A drone's signal lead runs inside each arm tube and comes out through a hole in the underside, shortly before the motor. This part covers the hole and guides the lead on its way.

- The tube is aluminium, 20 mm outside. The hole is 6 mm across.
- The lead is 2 mm thick. It must leave towards the motor, close under the tube and parallel to it, with its centre about 13 mm below the tube's axis.
- The motor's clamp begins 29 mm from the hole's centre.
- It must keep grit and downwash out of the hole from behind and from the sides, and must not chafe the lead.
- The tube may not be weakened by further holes.
- Six per drone, 1,200 a year.

With no further holes allowed, the saddle is bonded on. Its seat is a 20.2 mm hollow, which leaves 0.1 mm for adhesive against the tube.

It is 22 mm long and 12 mm wide, and stands 6 mm below the tube. A 7 mm channel starts behind the hole and opens only at the motor end. The closed end and the sides keep out grit. The floor is 1.6 mm thick and leaves 4.4 mm under the tube, enough for a 2 mm lead to bend out of the hole and straighten. The channel's bottom edges are rounded by 0.6 mm. The front ends about 15 mm short of the clamp.

At 1,200 a year a small two-part mould pays. Outside and channel taper by 4°, so the piece draws straight off without slides. Glass-filled nylon is stiff at this size, and its smooth moulded skin doesn't cut the lead's insulation. A sharp edge of it can, and the floor's lip at the motor end is only 0.4 mm below the lead, which would chafe on a square one as it shakes. The lip is therefore rounded by 0.6 mm over its middle 5 mm; the corners beyond are too tight for a 2 mm lead to enter. The mould parts at the round's lower end, so that no flash stands on it. The mouth's sides stay square, 2 mm clear of the lead. The edges of the tube's hole must be deburred before the saddle covers them.

CAD program (CadQuery, mm):

```python
"""Lead saddle. X runs along the tube's axis towards the motor, and Z up; the hole's centre is at x = -3."""

import cadquery as cq

GLUE_GAP = 0.2

ARM_D = 20
CUP_WALL = 1.6
SADDLE_L = 22
SADDLE_W = 12
SADDLE_Z = -16
SADDLE_TOP = -8.6
LIP_R = 0.6
LIP_W = 5
LIP_X = 9.96  # the round's centre; it meets the front face 0.5 below the floor, where the mould parts


def saddle_skin():
    outline = cq.Sketch().rect(SADDLE_L, SADDLE_W).vertices().fillet(3).reset()
    return (
        cq.Workplane("XY", origin=(0, 0, SADDLE_TOP))
        .placeSketch(outline)
        .extrude(SADDLE_Z - SADDLE_TOP, taper=4)
    )


channel = (
    cq.Workplane("XY", origin=(3, 0, SADDLE_TOP))
    .placeSketch(cq.Sketch().rect(SADDLE_L + 1.6, SADDLE_W - 5).vertices().fillet(1.5).reset())
    .extrude(SADDLE_Z - SADDLE_TOP + CUP_WALL, taper=4)
    .faces("<Z")
    .edges()
    .fillet(0.6)
)

# the floor's lip is rounded under the lead
lip_centre = (LIP_X, 0, SADDLE_Z + CUP_WALL - LIP_R)
lip = (
    cq.Workplane("XZ", origin=lip_centre)
    .rect(2 * LIP_R, 2 * LIP_R, centered=False)
    .extrude(LIP_W / 2, both=True)
    .cut(cq.Workplane("XZ", origin=lip_centre).circle(LIP_R).extrude(LIP_W / 2, both=True))
)

tube = cq.Workplane("YZ").circle((ARM_D + GLUE_GAP) / 2).extrude(SADDLE_L, both=True)

result = saddle_skin().cut(channel).cut(lip).cut(tube)
```
